Design the fixed half of a small hinge on a kettle's copper spout. It carries a flap of under 10 g that the pouring water lifts, and that a finger sometimes throws right back. Take the pin's axis as datum: the pin is 2.3 mm thick, and the flap's two knuckles leave a gap of 6.6 mm between them. The spout's back has a narrow flat 2.6 mm below the axis. It starts at the outlet's edge, 1.2 mm behind the axis, runs straight to 7.5 mm behind the axis, then curves down at a radius of about 30 mm through 48°. Steam and hot water reach the hinge, and nothing may pierce the spout. The shop will make 1,000 a year.

With no holes allowed in the spout, the leaf has to be brazed, and a small load on a short hinge still wants a long joint. A strip of 1.2 mm brass does both jobs: it brazes to copper and curls cold into a knuckle.

The knuckle is curled through 299° to an inside radius of 1.35 mm, just over one thickness, so the pin has 0.4 mm of play. It is 6 mm wide, which leaves 0.3 mm to the flap's knuckle on each side. The tail's underside lies 2.55 mm below the axis, a 0.05 mm braze gap over the flat. It follows the spout's back: 7.5 mm straight, then a 30 mm radius through 48°, about 33 mm in all. It tapers from 6 mm to just under 3 mm at its end.

CAD program (FreeCAD, mm):

```python
"""Hinge leaf."""

from math import cos, radians, sin

import FreeCAD as App
import Part
from FreeCAD import Vector

FLAP_T = 1.2  # flap and hinge leaf
CURL_R, CURL_ANGLE = 1.35, 299
KNUCKLE_R = CURL_R + FLAP_T
LEAF_W = 6
KNUCKLE_PLAY = 0.3
LEAF_FLAT, LEAF_R, LEAF_ANGLE, LEAF_TIP_W = 7.5, 30, 48, 2.5  # the leaf's tail tapers away down the spout's back
NOTCH_L = KNUCKLE_R + KNUCKLE_PLAY


def polar(radius, angle, center=Vector(0, 0, 0)):
    """The point at an angle on a circle."""
    return center + Vector(radius * cos(radians(angle)), 0, radius * sin(radians(angle)))


def leaf_outline(length, behind):
    """The tapered tail, with a tongue that reaches so far behind the pin."""
    return Part.Face(Part.makePolygon([
        Vector(-behind, -LEAF_W / 2, 0),
        Vector(KNUCKLE_R, -LEAF_W / 2, 0),
        Vector(length, -LEAF_TIP_W / 2, 0),
        Vector(length, LEAF_TIP_W / 2, 0),
        Vector(KNUCKLE_R, LEAF_W / 2, 0),
        Vector(-behind, LEAF_W / 2, 0),
        Vector(-behind, -LEAF_W / 2, 0),
    ]))


curl_start = 270 - CURL_ANGLE
curl_middle = 270 - CURL_ANGLE / 2
bend = Vector(LEAF_FLAT, 0, -KNUCKLE_R - LEAF_R)  # centre of the tail's arc
tail_middle, tail_end = 90 - LEAF_ANGLE / 2, 90 - LEAF_ANGLE

outer_start = polar(KNUCKLE_R, curl_start)
outer_end = Vector(0, 0, -KNUCKLE_R)
outer_bend = Vector(LEAF_FLAT, 0, -KNUCKLE_R)
outer_tip = polar(LEAF_R, tail_end, bend)
inner_tip = polar(LEAF_R + FLAP_T, tail_end, bend)
inner_bend = Vector(LEAF_FLAT, 0, -CURL_R)
inner_end = Vector(0, 0, -CURL_R)
inner_start = polar(CURL_R, curl_start)

profile = Part.Face(Part.Wire([
    Part.Arc(outer_start, polar(KNUCKLE_R, curl_middle), outer_end).toShape(),
    Part.LineSegment(outer_end, outer_bend).toShape(),
    Part.Arc(outer_bend, polar(LEAF_R, tail_middle, bend), outer_tip).toShape(),
    Part.LineSegment(outer_tip, inner_tip).toShape(),
    Part.Arc(inner_tip, polar(LEAF_R + FLAP_T, tail_middle, bend), inner_bend).toShape(),
    Part.LineSegment(inner_bend, inner_end).toShape(),
    Part.Arc(inner_end, polar(CURL_R, curl_middle), inner_start).toShape(),
    Part.LineSegment(inner_start, outer_start).toShape(),
]))

outline = leaf_outline(LEAF_FLAT + radians(LEAF_ANGLE) * LEAF_R, NOTCH_L)
strip = profile.translated(Vector(0, -LEAF_W, 0)).extrude(Vector(0, 2 * LEAF_W, 0))
leaf = strip.common(outline.translated(Vector(0, 0, -LEAF_R)).extrude(Vector(0, 0, 2 * LEAF_R)))

result = leaf
Part.show(result)
```
